This wheel carries the crank of a hand drill and drives its spindle. Heights are from the spindle's axis, which the wheel's axis crosses at 90°.

- Mesh: a 14-tooth straight bevel pinion, module 1.5, 20°, shift +0.35, apex at the crossing, to turn four times per wheel turn. An identical idler runs opposite.
- Axle: a fixed 9.95 mm stud between a post face at 13.5 mm and a washer at 34.2 mm. End play 0.1 to 0.3 mm.
- Crank: a 2 mm strip with a 15.1 mm fork round the wheel's centre and a 6 mm hole at 25.1 mm radius, held by an M4 × 10 screw tilted 10.3°. Its underside is level at 22.0 mm near the centre, then follows a 140 mm sphere from 22 to 34 mm radius.
- Load: 100 N at 63 mm radius.
- Under 110 mm across, with a coloured, hard-wearing face.
- 30,000 a year.

Four to one against 14 teeth means 56, with a shift of −0.35 to match the pinion. At this volume I die cast the wheel in zinc with its teeth, which open along the pull. The outside is powder coated. The teeth, the hub's bore and its top face, which runs under the washer, stay bare.

The body is a dome with a 2.5 mm wall, shaped to the strip's underside. The hub is 20.5 mm long, which leaves 0.2 mm of end play. It is 14.5 mm across, so the coat still fits inside the fork.

A screw alone could let the crank slip, so a hollow dog, 5.9 mm across, fills the strip's 6 mm hole. It takes 100 × 63 / 25 = 250 N, or 27 MPa of bearing pressure over its 1.6 mm height. It stands 0.4 mm lower than the strip is thick, so the screw clamps the strip and not the dog. A cap must keep the powder off the dog: even 0.06 mm a side would make it 6.02 mm across, too big for the hole. A boss under it gives the M4 thread its depth. A rib 32 mm wide ties that boss to the hub and the toothed ring.

CAD program (CadQuery, mm):

```python
"""Drive wheel."""

from math import acos, asin, atan, cos, degrees, hypot, pi, radians, sin, sqrt, tan
import cadquery as cq

MODULE, WHEEL_TEETH, PINION_TEETH = 1.5, 56, 14
PRESSURE_ANGLE, SHIFT, BACKLASH, FACE_WIDTH = 20, 0.35, 0.1, 8  # the teeth are bare
POST_H = 13.5
WHEEL_D, RIM_TOP, RIM_R, DOME_D, DOME_R, DOME_STEP = 92, 15, 1, 81, 140, 1
HUB_D, HUB_TOP, COLLAR_D, COLLAR_FOOT_D = 14.5, 34, 19.5, 22
COVE_W, COVE_DEPTH = 1.5, 0.5  # the hub's fillet is sunk into the collar, clear of the crank's fork
WHEEL_WALL = 2.5
DIE_DRAFT = 0.25
HUB_BORE = 10
CRANK_SCREW = (4, 0.7, 10, 8, 3.1)
SCREW_RADIUS = 25
SEAT_D, SEAT_DEPTH, BOSS_DRAFT = 8, 8, 3  # boss under the crank screw
RIB_W, RIB_H, RIB_SLOPE, RIB_ARC = 32, 2, 20, (-5, 15)  # a broad rib ties that boss to hub and rim; its arc is about the dome's centre
DOG_D, DOG_H = 5.9, 1.6  # hollow dog round the crank screw: it fills the crank's hole and takes the drive
DOME_CENTRE = RIM_TOP + DOME_STEP - sqrt(DOME_R**2 - (DOME_D / 2) ** 2)
SEAT_SLOPE = degrees(asin(SCREW_RADIUS / DOME_R))
SEAT = cq.Plane(
    cq.Location((0, 0, DOME_CENTRE)) * cq.Location((0, 0, 0), (0, 1, 0), SEAT_SLOPE) * cq.Location((0, 0, DOME_R))
)
COLLAR_TOP, DOG_AT = DOME_CENTRE + DOME_R, SEAT.toWorldCoords((0, 0, DOG_H / 2)).x


def cones(teeth, shift):
    """Cone distance, and the root, pitch and tip angles of one bevel gear."""
    distance = MODULE * hypot(WHEEL_TEETH, PINION_TEETH) / 2
    pitch = asin(MODULE * teeth / 2 / distance)
    return distance, pitch - atan(MODULE * (1.25 - shift) / distance), pitch, pitch + atan(MODULE * (1 + shift) / distance)


def tooth_gap(teeth, shift, toe, heel):
    """One gap between spherical involutes, on the +X side of a gear whose apex is the origin."""
    _, root, pitch, tip = cones(teeth, shift)
    base = asin(sin(pitch) * cos(radians(PRESSURE_ANGLE)))
    half = (pi / 2 - 2 * shift * tan(radians(PRESSURE_ANGLE)) + BACKLASH / 2 / MODULE) / teeth

    def involute(cone):  # under the base cone the flank flares into the root
        return acos(cos(cone) / cos(base)) / sin(base) - acos(tan(base) / tan(cone)) if cone > base else cone - base

    def point(cone, side):
        turn = side * (half + involute(cone) - involute(pitch))
        ray = cq.Vector(sin(cone) * cos(turn), sin(cone) * sin(turn), cos(cone))
        return ray * (1 / ray.dot(cq.Vector(sin(pitch), 0, cos(pitch))))

    def outline(at):
        left, right = ([point(root + (tip - root) * share, side) * at for share in (0.11, 0.45, 0.8, 1.1)] for side in (1, -1))
        floor = cq.Edge.makeThreePointArc(right[0], point(root, 0) * at, left[0])
        return cq.Wire.assembleEdges(
            [cq.Edge.makeSpline(left), cq.Edge.makeLine(left[-1], right[-1]), cq.Edge.makeSpline(right[::-1]), floor]
        )

    return cq.Solid.makeLoft([outline(toe), outline(heel)], True)


def dome(r, under=0):
    """The (radius, z) point on the wheel's dome, or so far under it."""
    return r, DOME_CENTRE + sqrt((DOME_R - under) ** 2 - r * r)


def wheel_casting():
    """The wheel without its holes; the gear's apex is the origin."""
    distance, root, _, tip = cones(WHEEL_TEETH, -SHIFT)
    hub, under, edge = HUB_D / 2, distance * cos(root), (WHEEL_D / 2 - DIE_DRAFT, RIM_TOP)
    heel, toe = ((at * sin(tip), at * cos(tip)) for at in (distance, distance - FACE_WIDTH))
    boss = SEAT.toWorldCoords((0, 0, -SEAT_DEPTH))
    wheel = (
        cq.Workplane("XZ")
        .moveTo(0, POST_H)
        .lineTo(0, HUB_TOP)
        .lineTo(hub - DIE_DRAFT, HUB_TOP)
        .lineTo(hub, COLLAR_TOP)
        .threePointArc((hub + COVE_W / 2, COLLAR_TOP - COVE_DEPTH), (hub + COVE_W, COLLAR_TOP))
        .lineTo(COLLAR_D / 2, COLLAR_TOP)
        .lineTo(*dome(COLLAR_FOOT_D / 2))
        .threePointArc(dome(SCREW_RADIUS), dome(DOME_D / 2))
        .lineTo(DOME_D / 2 + DIE_DRAFT, RIM_TOP)
        .lineTo(*edge)
        .lineTo(WHEEL_D / 2, under)
        .lineTo(heel[0] + DIE_DRAFT, under)
        .lineTo(*heel)
        .lineTo(*toe)
        .lineTo(*dome(toe[0] - 2 * DIE_DRAFT, WHEEL_WALL))
        .threePointArc(dome(SCREW_RADIUS, WHEEL_WALL), dome(hub + 2 * DIE_DRAFT, WHEEL_WALL))
        .lineTo(hub, POST_H)
        .close()
        .revolve(360, (0, 0), (0, 1))
    )
    wheel = wheel.edges("%CIRCLE").filter(lambda e: abs(e.radius() - edge[0]) < 0.001).fillet(RIM_R)

    # rib, from behind the hub into the toothed ring
    rib_top, rib_foot = DOME_R - WHEEL_WALL, RIB_W / 2 - RIB_H / tan(radians(RIB_SLOPE))
    rib = (
        cq.Workplane("YZ", origin=(0, 0, DOME_CENTRE))
        .polyline(
            [
                (-rib_foot, rib_top - RIB_H),
                (rib_foot, rib_top - RIB_H),
                (RIB_W / 2, rib_top),
                (-RIB_W / 2, rib_top),
            ]
        )
        .close()
        .revolve(RIB_ARC[1] - RIB_ARC[0], (0, 0), (1, 0))
        .rotate((0, 0, DOME_CENTRE), (0, 1, DOME_CENTRE), RIB_ARC[0])
    )
    wheel = wheel.union(rib)

    for r, z in ((hub + DIE_DRAFT, RIM_TOP), (toe[0] - DIE_DRAFT, boss.z)):  # where hub and ring meet the dish
        spot = cq.Vertex.makeVertex(0, r, z)
        wall = wheel.faces().sort(lambda face: face.distance(spot))[0]
        wheel = wall.edges().filter(lambda e: e.BoundingBox().zmin > z).fillet(RIM_R)

    wheel = wheel.union(
        cq.Workplane("XY", origin=boss.toTuple())
        .circle(SEAT_D / 2)
        .extrude(SEAT_DEPTH - WHEEL_WALL, taper=-BOSS_DRAFT)
    )
    boss_root = cq.selectors.BoxSelector(
        (boss.x - SEAT_D, -SEAT_D, boss.z + RIM_R), (boss.x + SEAT_D, SEAT_D, COLLAR_TOP), boundingbox=True
    )
    wheel = wheel.edges(boss_root).fillet(RIM_R)

    # dog
    dog_centre = (DOG_AT, 0, SEAT.origin.z)
    dog = (
        cq.Workplane("XY", origin=dog_centre)
        .circle(DOG_D / 2)
        .extrude(WHEEL_WALL, taper=BOSS_DRAFT)
        .mirror("XY", dog_centre, union=True)
        .cut(cq.Workplane(SEAT).workplane(offset=DOG_H).rect(2 * SEAT_D, 2 * SEAT_D).extrude(SEAT_D))
    )
    wheel = wheel.union(dog)

    gap = tooth_gap(WHEEL_TEETH, -SHIFT, distance - FACE_WIDTH - 1, distance + 1.2)
    gaps = cq.Workplane("XY").polarArray(0, 0, 360, WHEEL_TEETH).eachpoint(lambda loc: gap.moved(loc))
    return wheel.cut(gaps)


screw_hole = cq.Workplane(SEAT).circle(CRANK_SCREW[0] / 2).extrude(2 * SEAT_DEPTH, both=True)
wheel = wheel_casting().faces(">Z").workplane().hole(HUB_BORE).cut(screw_hole)

result = wheel
```
